Needed: the hand's half of a quick-release prosthetic wrist, 200 a year. Heights run from the forearm's end face toward the hand; x is the latches' direction.

- Enters a 32 mm bore, 14 deep, its mouth chamfered down to −1.4, with a latch groove and its lead-in from −3 to −7.6. It goes in by one hand, often tilted, and must be straight before the last 2.5 mm, where a connector engages.
- That connector, 12 mm in diameter, runs up the axis. Its foot, 14 mm across, stands 1.5 mm high on the bore's floor.
- At +11 a plate closes it: pilot 14.45 mm, M3 threads at radius 19.2, 18° either side of ±y, 2 mm dowel at y = 20.5.
- Two latches, 6 thick, x = 10.9 to 27.2, heights −5.5 to 10.9, slide 2 mm inward on 2 mm cross pins, 14 long, at x = 11.7 and 20.7, height 2.8. Their 4.4 mm springs start at x = 8.1, height 7.6.
- Four ball plungers, 6 × 7 mm with a 6.5 × 1 mm collar at the face, at 45° to x, height −9, faces at radius 15.4. They press into 16 flutes, which run down the bore to −11.4 and take 62% of its wall.
- The surrounding cuff has a 46.6 mm bore.
- Pull: 120 N, 65 mm off axis.

The part is round with crossing slots, so it is turned from 7075 bar and then milled. Hard anodising protects the sliding faces.

A plain spigot would wedge when tilted. This one, 31.95 mm in diameter, leads with a land only 1.6 mm wide, then a 31.4 mm waist, then a full band from −7 upward. The land passes the groove's lead-in 4.9 mm before home, so the spigot is straight well before the connector engages.

The off-axis pull bends the joint with 7.8 N m. Over the 9.5 mm between land and mouth that is 820 N. Below the flutes 1.1 mm of the land bears, and plunger bores and latch slots leave it about 30 mm²: 27 MPa. At the mouth the band bears on the 1.6 mm of bore above the groove, of which the flutes leave 19 mm²: 42 MPa. Both are far below the 500 MPa or so at which 7075-T6 yields.

The latch slots are 6.2 mm wide and run through the full height; the plate roofs them. The cross pins press into the walls on either side; 3 mm bores from outside give access to the inner ones. The drum above the spigot is 46 mm across. Its four M3 heads are sunk from below, clear of the forearm.

The model, in build123d:

```python
"""Hand coupling."""

import math
from build123d import *

CROWN_BORE = 32
DETENT_ANGLES, DETENT_Z, DETENT_FACE = [45, 135, 225, 315], -9, 15.4
PLUNGER_D = 6
PLUNGER_COLLAR_D = 6.5
PLUNGER_COLLAR = 1
FIT = 0.05  # play of the wrist's turned seats
COUPLING_D, COUPLING_BORE, COUPLING_LOW, COUPLING_GAP, COUPLING_TOP = 46, 14.5, -13.4, 0.3, 11
NOSE_TAPER, LAND_WIDE, WAIST_D, WAIST_RAMP, BAND_LOW = 0.9, 1.6, 31.4, 0.7, -7
COUPLING_SCREW_R, COUPLING_SCREW_ANGLES, COUPLING_SCREW_Z = 19.2, [72, 108, 252, 288], 3.6
CLOCK_PIN_Y = 20.5
DOWEL_D = 2
DOWEL_DEEP = 6
M3_HOLE = 3.4
M3_COUNTERBORE = 6
LATCH_THICK = 6
LATCH_PLAY = 0.1
LATCH_TRAVEL = 2
LATCH_HEEL = 10.9
LATCH_PINS_X, LATCH_PIN_Z, LATCH_PIN_D, LATCH_PIN_LONG, LATCH_PIN_WAY = (11.7, 20.7), 2.8, 2, 14, 3
SPRING_X, SPRING_Z, SPRING_SEAT_D = 8.1, 7.6, 4.6


def toward(origin, distance, angle):
    return origin[0] + distance * math.cos(math.radians(angle)), origin[1] + distance * math.sin(math.radians(angle))


COUPLING_SCREWS = [toward((0, 0), COUPLING_SCREW_R, angle) for angle in COUPLING_SCREW_ANGLES]
SPIGOT_R, LAND_TOP = (CROWN_BORE - FIT) / 2, COUPLING_LOW + NOSE_TAPER + LAND_WIDE
WAIST = [(SPIGOT_R, LAND_TOP), (WAIST_D / 2, LAND_TOP + WAIST_RAMP), (WAIST_D / 2, BAND_LOW - WAIST_RAMP), (SPIGOT_R, BAND_LOW)]
LATCH_SLOT_X = LATCH_HEEL - LATCH_TRAVEL - 2 * LATCH_PLAY


def radial(angle, r, z):
    """A frame in the wrist whose z looks outward."""
    return Rot(0, 0, angle) * Location((r, 0, z), (0, 90, 0))


def palm_face(x, y, z):
    """A frame whose z looks to +y; its y runs down, toward the forearm."""
    return Location((x, y, z), (-90, 0, 0))


def back_face(x, y, z):
    """A frame whose z looks to -y; its y runs up, toward the hand."""
    return Location((x, y, z), (90, 0, 0))


UP, DOWN = (Align.CENTER, Align.CENTER, Align.MIN), (Align.CENTER, Align.CENTER, Align.MAX)


def turned(*outline):
    """Revolves an outline of (radius, z) about the z axis."""
    with BuildSketch(Plane.XZ) as section:
        Polygon(*outline, align=None)
    revolve(section.sketch, Axis.Z)


def sink(diameter, depth):
    """A hole from each of the current places, down its z axis."""
    Cylinder(diameter / 2, depth, align=DOWN, mode=Mode.SUBTRACT)


r, spigot, bore = COUPLING_D / 2, SPIGOT_R, COUPLING_BORE / 2
with BuildPart() as coupling:
    turned((bore, COUPLING_LOW), (spigot - NOSE_TAPER, COUPLING_LOW), (spigot, COUPLING_LOW + NOSE_TAPER), *WAIST,
           (spigot, COUPLING_GAP), (r - 0.5, COUPLING_GAP), (r, COUPLING_GAP + 0.5), (r, COUPLING_TOP - 0.3),
           (r - 0.3, COUPLING_TOP), (bore + 0.3, COUPLING_TOP), (bore, COUPLING_TOP - 0.3))
    with Locations(*[radial(angle, spigot, DETENT_Z) for angle in DETENT_ANGLES]):
        sink(PLUNGER_D, spigot - bore + 1)
        sink(PLUNGER_COLLAR_D + 0.1, spigot - DETENT_FACE + PLUNGER_COLLAR)
    with Locations(*[radial(angle, LATCH_SLOT_X, SPRING_Z) for angle in (0, 180)]):  # the latches' slots, which the base plate roofs
        Box(60, LATCH_THICK + 2 * LATCH_PLAY, r, align=UP, mode=Mode.SUBTRACT)
        sink(SPRING_SEAT_D, LATCH_SLOT_X - SPRING_X)
    with Locations(*[back_face(way * x, 0, LATCH_PIN_Z) for x in LATCH_PINS_X for way in (-1, 1)]):
        Cylinder(LATCH_PIN_D / 2, COUPLING_D, mode=Mode.SUBTRACT)
    with Locations(*[face(way * LATCH_PINS_X[0], y, LATCH_PIN_Z) for face, y in ((palm_face, r), (back_face, -r)) for way in (-1, 1)]):  # ways to the inner pins
        sink(LATCH_PIN_WAY, r - LATCH_PIN_LONG / 2 - 1)
    with Locations((0, 0, COUPLING_TOP)):
        with Locations(*COUPLING_SCREWS):
            sink(M3_HOLE, COUPLING_TOP)
        with Locations((0, CLOCK_PIN_Y)):
            sink(DOWEL_D, DOWEL_DEEP)
    with Locations(*[(x, y, COUPLING_SCREW_Z) for x, y in COUPLING_SCREWS]):
        sink(M3_COUNTERBORE, COUPLING_SCREW_Z)

result = coupling.part
```
